With this one piece the user fixes a lamp's housing to the wall by hand. An M4 stud of 0.7 mm pitch comes through a 5 mm hole in the housing's flat front and stands 8 mm out of it, give or take a little with the stud's setting. The piece screws on the stud, bears on the front round the hole and must pull with about 90 N when tightened by finger and thumb. It is in full view, so the stud's end shouldn't show. The lamp's arm, 14 mm across, leaves the same front 28.5 mm higher. Rooms are dry, and the yearly need is 10,000.

A slim blind nut does this: 7 mm across and 18 mm long, long enough for finger and thumb. A pull of 90 N takes about 0.2 × 90 × 4 = 72 N mm, or 21 N of grip friction at the 3.5 mm radius.

I turn it from free-cutting steel bar, 11SMnPb30, and paint it with the thread masked. The M4 thread is 13 mm deep, so the 8 mm stud has 5 mm to spare and the knob seats on the housing before it runs out of thread. The 3.3 mm drill goes on to 15 mm, to give the tap room, and leaves the outer end closed.

The seat has a 0.3 mm chamfer, which leaves a ring from 5 to 6.4 mm across on the front: 90/12.5 mm² = 7 MPa, which is low for steel. The outer end is rounded to 2 mm for the fingers.

The model, in FreeCAD:

```python
"""Knob."""

import FreeCAD as App
import Part
from FreeCAD import Vector

KNOB_D, KNOB_L, KNOB_R, KNOB_EDGE = 7, 18, 2, 0.3
KNOB_THREAD, KNOB_DRILL, KNOB_DEPTH = 13, 3.3, 15

knob = Part.makeCylinder(KNOB_D / 2, KNOB_L)

top = [e for e in knob.Edges if e.CenterOfMass.z > KNOB_L - 0.1]
knob = knob.makeFillet(KNOB_R, top)

bottom = [e for e in knob.Edges if e.CenterOfMass.z < 0.1]
knob = knob.makeChamfer(KNOB_EDGE, bottom)

knob = knob.cut(Part.makeCylinder(4 / 2, KNOB_THREAD))
knob = knob.cut(Part.makeCylinder(KNOB_DRILL / 2, KNOB_DEPTH))

result = knob
Part.show(result)
```
